A finger exoskeleton needs its middle shell, open toward the palm, with 6 mm tape to hold the finger. Origin is the middle joint, x toward the end joint at 31.5, y toward the palm. The finger is 19 mm wide at the origin and 17 mm at the end joint.

The rear shell has ears 11 mm across at the origin, their outer faces 11.6 mm from the centre plane. They carry 4 mm pins with 5.4 mm countersunk heads. Its front edge slopes back 8.5 mm over 16 mm of height. The joint bends from 8 to 65 degrees. At the end joint, the next shell's ears begin 10.8 mm from centre and turn on 4 mm pins glued into your part.

A fork with a 4.5 mm slot and a 3 mm pin pulls at (−5.1, −15.5) with 12 N. The next finger slides past, so stay within 13.5 mm of centre. 36 a year.

Side room decides the ears. At the middle joint they start 0.2 mm outside the rear shell's and are 1.4 mm thick, ending 13.2 mm from centre. Their rims are ramped, 0.9 mm over 2 mm, and the pin heads are sunk, so a neighbouring finger slides over them. The front ears lie inside the next shell's, from 9.2 to 10.6 mm.

The pull acts behind the joint, so the shell's back reaches 6.1 mm rearward at its crest to carry a 4 mm thick post there. Its rear edge has the same slope as the edge it faces. The joint is always bent by at least 8 degrees, which keeps the two apart.

The walls are 1.6 mm, with 20.4 mm clear at the rear and 18.4 mm at the front. It is filament-printed in solid PLA on its side, in fine layers that run along the ears and the post. Bores are drilled: 4.2 mm where the pins turn, 4.1 mm where they are glued, 3.1 mm in the post.

The model, in build123d:

```python
"""Finger middle shell."""

import math
from build123d import *

BORE_D = 3.1
EYE_D = 6.4
BORE_LEAD = 0.3
TONGUE = 2  # half the thickness of a link in the middle layer
LEAD_IN = 0.4
FINGER = {
    "O": (0, 0), "C": (27.5, -44.5), "D": (14.5, -21.5),
    "A": (-12, -21), "P": (-27, -37.5), "B": (-4, -69.5),
    "J": (13, -11.5),
    "K": (5, -14), "L": (0, -28.5), "E": (47.5, -33), "F": (34, -12), "G": (54.5, -9), "H": (45, -3),
    "I": (82, 25), "PIP": (40, 12.5), "DIP": (65.5, 31), "T": (75.5, 42),
}
LITTLE = {**FINGER, "E": (45, -31.5), "F": (30.5, -11.5), "G": (47.5, -9.5), "H": (37.5, -4.5), "I": (66, 17.5), "PIP": (33, 10.5), "DIP": (50, 23), "T": (59.5, 33.5)}
THUMB = {
    "O": (45, 22), "A": (13.5, 12.5), "B": (-12.5, -20), "C": (21.5, -28.5), "D": (41.5, -7),
    "P": (8.5, 2.5),
    "J": (46.5, 3.5),
    "K": (38.5, 6), "L": (28, -4), "E": (47, -24.5), "F": (62, -2.5), "I": (89.5, -4), "PIP": (77, 12), "T": (97, 12),
}
PIVOTS = {"finger": FINGER, "little": LITTLE, "thumb": THUMB}
SHELL_WALL, SHELL_HEM, SHELL_DEPTH = 1.6, 3, 24
JOINT_W = {"finger": {"PIP": 20.4, "DIP": 18.4}, "little": {"PIP": 17.4, "DIP": 16}, "thumb": {"PIP": 23}}  # clear width at the wearer's joints
CRESTS = {  # height of each shell's back over the digit's axis, at its rear and at its front
    "finger": {"first": (12.4, 11.6), "middle": (11.6, 10.6), "end": (10.6, 10)},
    "little": {"first": (11.8, 10.6), "middle": (10.6, 9.8), "end": (9.8, 9.4)},
    "thumb": {"first": (14, 12.4), "end": (12, 11.2)},
}
TAPE_AT = {"finger": {"first": 29, "middle": 17, "end": 10.5}, "little": {"first": 22, "middle": 10.5, "end": 10.5}, "thumb": {"first": 21, "end": 19.5}}
TAPE_W, TAPE_T, TAPE_BAR, TAPE_TAB = 6, 0.8, (4.6, 7), 10  # the tape; the bar that it is folded round, and the width of that bar's tab
EAR_D, EAR_T, EAR_GAP = 11, 1.4, 0.2
THUMB_EAR = (2.6, 14, 4.4)  # the thumb has room for thicker inner ears: thickness, and length and end width of the rib behind each
EAR_RAMP = (2, 0.9)  # run and rise of the outer ear's rim, on which a neighbour's ear slides past
SIDE_PIN_D, SIDE_HEAD_D, SIDE_SUNK = 4, 5.4, 0.1  # countersunk below the ear's face
SIDE_GLUED_D, SIDE_BORE_D = 4.1, 4.2


def heading(v):
    return math.degrees(math.atan2(v.Y, v.X))


def local(pins, a, b, name):
    """Where a pivot lies in the frame of the link from a to b."""
    return (Vector(pins[name]) - Vector(pins[a])).rotate(Axis.Z, -heading(Vector(pins[b]) - Vector(pins[a])))


def span(pins, a, b):
    return math.dist(pins[a], pins[b])


def bores(points, d=BORE_D):
    """Holes along z, right through."""
    with Locations(*points):
        Cylinder(d / 2, 40, mode=Mode.SUBTRACT)


def lead_ins(builder, d=BORE_D):
    """A chamfer at every mouth of the pivot bores."""
    chamfer(builder.edges().filter_by(GeomType.CIRCLE).filter_by(lambda e: e.is_closed and abs(2 * e.radius - d) < 0.01), BORE_LEAD)


def layer(sketch, low, high, edge=0.0):
    """A sketch raised between two heights, with chamfered edges."""
    with BuildPart() as plate:
        extrude(Pos(0, 0, low) * sketch, amount=high - low, dir=(0, 0, 1))
        if edge:
            levels = plate.edges().group_by(Axis.Z)
            chamfer(levels[0] + levels[-1], edge)
    return plate.part


def cheeks(sketch, faces, edge=0.0):
    """The same outline on both sides of the middle layer."""
    plate = layer(sketch, *faces, edge)
    return [plate, plate.moved(Pos(0, 0, -sum(faces)))]


def disc(at, d):
    with BuildSketch() as outline:
        with Locations(Vector(at)):
            Circle(d / 2)
    return outline.sketch


def taper(a, a_d, b, b_d):
    """Two round ends of different diameters, and the tangents between them."""
    a, b = Vector(a), Vector(b)
    lean = math.degrees(math.acos((a_d - b_d) / 2 / (b - a).length))
    left, ahead, right = ((b - a).normalized().rotate(Axis.Z, turn) / 2 for turn in (lean, 0, -lean))
    with BuildSketch() as outline:
        with BuildLine():
            rear = ThreePointArc(a + left * a_d, a - ahead * a_d, a + right * a_d)
            front = ThreePointArc(b + right * b_d, b + ahead * b_d, b + left * b_d)
            Line(rear @ 1, front @ 0)
            Line(front @ 1, rear @ 0)
        make_face()
    return outline.sketch


def outline_of(points, radius=0.0):
    with BuildSketch() as outline:
        with BuildLine():
            Polyline(*points, close=True)
        make_face()
        if radius:
            fillet(outline.vertices(), radius)
    return outline.sketch


def eye(at=(0, 0)):
    return layer(disc(at, EYE_D), -TONGUE, TONGUE, LEAD_IN)


def ear_faces(kind, joint, outer):
    low = JOINT_W[kind][joint] / 2
    high = low + (THUMB_EAR[0] if kind == "thumb" else EAR_T)
    return (high + EAR_GAP, high + EAR_GAP + EAR_T) if outer else (low, high)


def shell_ends(kind):
    """The two joints that each shell lies between."""
    if kind == "thumb":
        return {"first": ("O", "PIP"), "end": ("PIP", "T")}
    return {"first": ("O", "PIP"), "middle": ("PIP", "DIP"), "end": ("DIP", "T")}


def shell_half(kind, part, x):
    """Half a shell's width over its skin; the middle shell narrows with the finger."""
    ends = shell_ends(kind)[part]
    widths = [JOINT_W[kind][joint] for joint in ends if joint in JOINT_W[kind]]
    return (widths[0] + (widths[-1] - widths[0]) * x / span(PIVOTS[kind], *ends)) / 2 + SHELL_WALL


def finger_room(kind, part, ends, inset):
    """An arch with straight sides between two x, so far inside a shell's skin."""
    with BuildPart() as room:
        for x, crest in zip(ends, CRESTS[kind][part]):
            with BuildSketch(Plane.YZ.offset(x)):
                with Locations(((SHELL_DEPTH - crest) / 2, 0)):
                    SlotOverall(SHELL_DEPTH + crest - 2 * inset, 2 * (shell_half(kind, part, x) - inset))
        loft(ruled=True)
    return room.part


def sleeve(kind, part, side):
    """The arch over a digit, cut to its outline from the side, with a slotted tab for the tape under each hem."""
    x, ends = TAPE_AT[kind][part], (min(side)[0] - 1, max(side)[0] + 1)
    with BuildPart() as arch:
        add(finger_room(kind, part, ends, 0))
        add(finger_room(kind, part, ends, SHELL_WALL), mode=Mode.SUBTRACT)
        with BuildSketch():
            add(outline_of(side, 0.9))
            with Locations((x, TAPE_BAR[1] / 2)):
                RectangleRounded(TAPE_TAB, TAPE_BAR[1], 1.2)
            with Locations((x, TAPE_BAR[0])):
                Rectangle(TAPE_W + 0.6, TAPE_T + 0.6, align=(Align.CENTER, Align.MAX), mode=Mode.SUBTRACT)
        extrude(amount=20, both=True, mode=Mode.INTERSECT)
    return arch.part


def inner_ears(kind, joint, x):
    low, high = ear_faces(kind, joint, False)
    add(cheeks(taper((x, 0), EAR_D, (x - THUMB_EAR[1], 0), THUMB_EAR[2]) if kind == "thumb" else disc((x, 0), EAR_D), (low, high)))
    add([layer(disc((x, 0), EAR_D + 1), -low, low), *cheeks(disc((x, 0), EAR_D + 1), (high, high + 1))], mode=Mode.SUBTRACT)
    bores([(x, 0)], SIDE_GLUED_D)


def outer_ears(kind, joint):
    """Ramped all round, and countersunk for the side pins."""
    (low, high), (run, rise) = ear_faces(kind, joint, True), EAR_RAMP
    wall, clear, sink = JOINT_W[kind][joint] / 2 + 0.3, EAR_D / 2 + 0.4, (SIDE_HEAD_D - SIDE_PIN_D) / 2 + SIDE_SUNK + 0.1
    bores([(0, 0)], 2 * clear)
    with BuildPart(mode=Mode.PRIVATE) as ears:
        with BuildSketch(Plane.XZ):
            Polygon((0, low), (EAR_D / 2, low), (EAR_D / 2, high - rise), (EAR_D / 2 - run, high), (0, high), align=None)
        revolve(axis=Axis.Z)
        with BuildPart() as neck:
            for x, top in ((2, high), (7.5, high), (12, wall + 0.7)):
                with BuildSketch(Plane.YZ.offset(x)):
                    Polygon((-3.6, wall), (2.9, wall), (2.9, (wall + top) / 2 + 0.3), (1.4, top), (-1.6, top), (-3.6, (wall + top) / 2 + 0.3), align=None)
            loft(ruled=True)
            Cylinder(clear, 2 * low, mode=Mode.SUBTRACT)
        with Locations((0, 0, high)):
            CounterSinkHole(SIDE_BORE_D / 2, SIDE_BORE_D / 2 + sink, counter_sink_angle=90)
        mirror(about=Plane.XY)
    add(ears.part)


def post(top, foot, crest):
    """A tongue from a shell's crest, between the two x of foot, up to an eye."""
    with BuildSketch() as side:
        Polygon((foot[0], 1.1 - crest), (top.X - 2.2, top.Y), (top.X + 2.2, top.Y), (foot[1], 1.1 - crest), align=None)
    add([layer(side.sketch, -TONGUE, TONGUE), eye(top)])
    bores([top])


kind = "finger"

end, top = span(PIVOTS[kind], "PIP", "DIP"), local(PIVOTS[kind], "PIP", "DIP", "H")
with BuildPart() as shell:
    add(sleeve(kind, "middle", [(-8.5, -16), (end - 8.5, -16), (end, 0), (end, SHELL_HEM), (0, SHELL_HEM), (0, 0)]))
    outer_ears(kind, "PIP")
    post(top, (-5, 3.5), CRESTS[kind]["middle"][0])
    inner_ears(kind, "DIP", end)
    lead_ins(shell)

result = shell.part
```
